Three identical discs, stacked, separate pure gas from the drive of a shut-off valve; 15,000 discs a year. They lie in a Ø28.2 well, with their rims clamped at about 170 MPa between a flat ledge and a land from Ø26.4 to Ø27.8. A button with a crown of 50 mm radius pushes the centre down onto a seat of Ø9.8 that stands 0.3 mm above the ledge. When the button rises 0.8 mm, the discs must follow it unaided, even under vacuum; the lowest disc's centre is then 0.86 mm above the ledge. Gas pressure reaches 1.0 MPa at -40 to 80 °C, and 100,000 strokes are wanted. The shop has no cobalt alloys.

The disc has to be its own return spring, so it is a shallow dome in hard strip: C-22, cold-rolled to a yield of at least 1,000 MPa, which also suits pure gas. At 0.1 mm thick it sees about a third of the bending stress of a single 0.3 mm disc.

The dome spans Ø26.4 and is formed 1.05 mm high, springing back to 1.0 mm. That is more than the 0.86 mm of the open position, so the disc still pushes on the button there. A 4 mm radius blends the dome into the flat rim, which keeps a crease away from the clamp. The rim runs out to Ø28, with 0.2 mm of play in the well.

A dome this shallow would spring back almost flat if merely bent. The blank is therefore gripped at its edge and stretched over the die, then trimmed without a burr. Its fatigue life is still to be tested.

The model, in OpenSCAD:

```openscad
// Diaphragm.

$fn = 180;

DISC_D = 28;
DISC_T = 0.1;
// as in its die; it springs back by 0.05
DOME_D = 26.4;
DOME_H = 1.05;
DOME_BLEND = 4;

CROWN_R = (pow(DOME_D / 2, 2) + pow(DOME_H, 2)) / (2 * DOME_H) - DOME_BLEND;
DOME_ANGLE = asin(DOME_D / 2 / (CROWN_R + DOME_BLEND));  // the slope where the crown meets the blend
CROWN_STEPS = 32;
BLEND_STEPS = 8;

// Half of the diaphragm's face, from its crown through the blend to the flat rim at z.
function dome(z) = concat(
    [for (i = [0 : CROWN_STEPS])
        let (a = DOME_ANGLE * i / CROWN_STEPS)
        [CROWN_R * sin(a), z + DOME_H - CROWN_R * (1 - cos(a))]],
    [for (i = [1 : BLEND_STEPS])
        let (a = DOME_ANGLE * (1 - i / BLEND_STEPS))
        [DOME_D / 2 - DOME_BLEND * sin(a), z + DOME_BLEND * (1 - cos(a))]]
);

function reverse(points) = [for (i = [len(points) - 1 : -1 : 0]) points[i]];

module diaphragm() {
    rotate_extrude()
        polygon(concat(
            dome(0),
            [[DISC_D / 2, 0], [DISC_D / 2, DISC_T]],
            reverse(dome(DISC_T))
        ));
}

diaphragm();
```
